The closed end of an air cylinder needs a plug that seals the bore and stops the returning piston. All depths run from the tube's rear face.

- The tube has a 26 mm seat to 4.2 mm deep, then a cone of 30 degrees per side down to a 25 mm bore.
- A retaining ring holds the plug; the ring's inner side lies at 2.5 mm.
- An O-ring 22.5 x 1.5 mm seals against the bore.
- Air enters through a 2 mm hole centred at 9.5 mm, which must stay open.
- The piston's soft stop, a ring 14 mm outside and 8 mm inside, comes to rest at 9 mm.
- Air pressure pushes outward with 491 N at 1.0 MPa. Proof pressure is 1.5 MPa.
- Make 5,000 a year.

Everything here is round about one axis, so the plate is turned and grooved from 6061-T6 bar, parted off, faced and anodised.

The ring at 2.5 mm and the piston's stop at 9 mm set the thickness of 6.5 mm. The inner face is plain and flat for the soft stop.

A 25.9 mm flange fits the seat. Behind it a cone meets the tube's cone with 0.15 mm of axial play, so the plate can't slip inward and the ring still enters its groove. The 24.92 mm spigot carries an O-ring groove with a 22.6 mm root: 1.2 mm of space for a 1.5 mm cord, or 20% squeeze.

The spigot ends 8.5 mm from the tube's face, just where the air hole begins. The last 0.5 mm of the plate is reduced to 23 mm, so it doesn't cover the hole.

The model, in CadQuery:

```python
"""Rear plate. X runs inward from its outer face, which lies 2.5 mm from the tube's rear face."""

from math import radians, tan
import cadquery as cq

BORE = 25
LEAD = 0.3  # lead-in chamfer of seats, bores and spigots
BREAK = 0.2  # broken edge
TAPER = 30  # degrees of the cones that seals slide over
SEAT_D = 26
SEAT_L = 4.2
RING_MARGIN = 1.2
RING_GROOVE_W = 1.3
CAP_X = RING_MARGIN + RING_GROOVE_W  # outer face of the plate, from the tube's end
CAP_D, CAP_SPIGOT_D, CAP_L, CAP_RELIEF_D = SEAT_D - 0.1, BORE - 0.08, 6, 23
CAP_PLAY = 0.15  # behind the stop cone, so that the ring enters its groove at every tolerance
GASKET_X, GASKET_GROOVE_W, GASKET_GROOVE_D = 3.2, 1.9, 22.6  # squeezes the O-ring by 20%
PLATE_L = 6.5


def run(d0, d1, angle=TAPER):
    """Length of a cone between two diameters."""
    return abs(d1 - d0) / 2 / tan(radians(angle))


def cap_outside(length):
    """Flange, stop cone, gasket land, and a relieved end that lets the port's air in."""
    cone_x = SEAT_L - CAP_X - CAP_PLAY
    return [(0, CAP_D - 2 * BREAK), (BREAK, CAP_D), (cone_x + run(SEAT_D, CAP_D), CAP_D), (cone_x + run(SEAT_D, CAP_SPIGOT_D), CAP_SPIGOT_D),
            (CAP_L - LEAD, CAP_SPIGOT_D), (CAP_L, CAP_SPIGOT_D - 2 * LEAD), (CAP_L, CAP_RELIEF_D),
            (length - BREAK, CAP_RELIEF_D), (length, CAP_RELIEF_D - 2 * BREAK)]


def half_section(outside):
    """Half the section of a solid round piece, from a run of (x, diameter)."""
    points = [(x, d / 2) for x, d in outside]
    return cq.Workplane("XY").polyline([(outside[0][0], 0), *points, (outside[-1][0], 0)]).close()


def band(x, width, d0, d1):
    """A groove or a plain ring."""
    return cq.Workplane("YZ", origin=(x, 0, 0)).circle(d1 / 2).circle(d0 / 2).extrude(width)


plate = (
    half_section(cap_outside(PLATE_L))
    .revolve(360, (0, 0, 0), (1, 0, 0))
    .cut(band(GASKET_X, GASKET_GROOVE_W, GASKET_GROOVE_D, SEAT_D))
)

result = plate
```
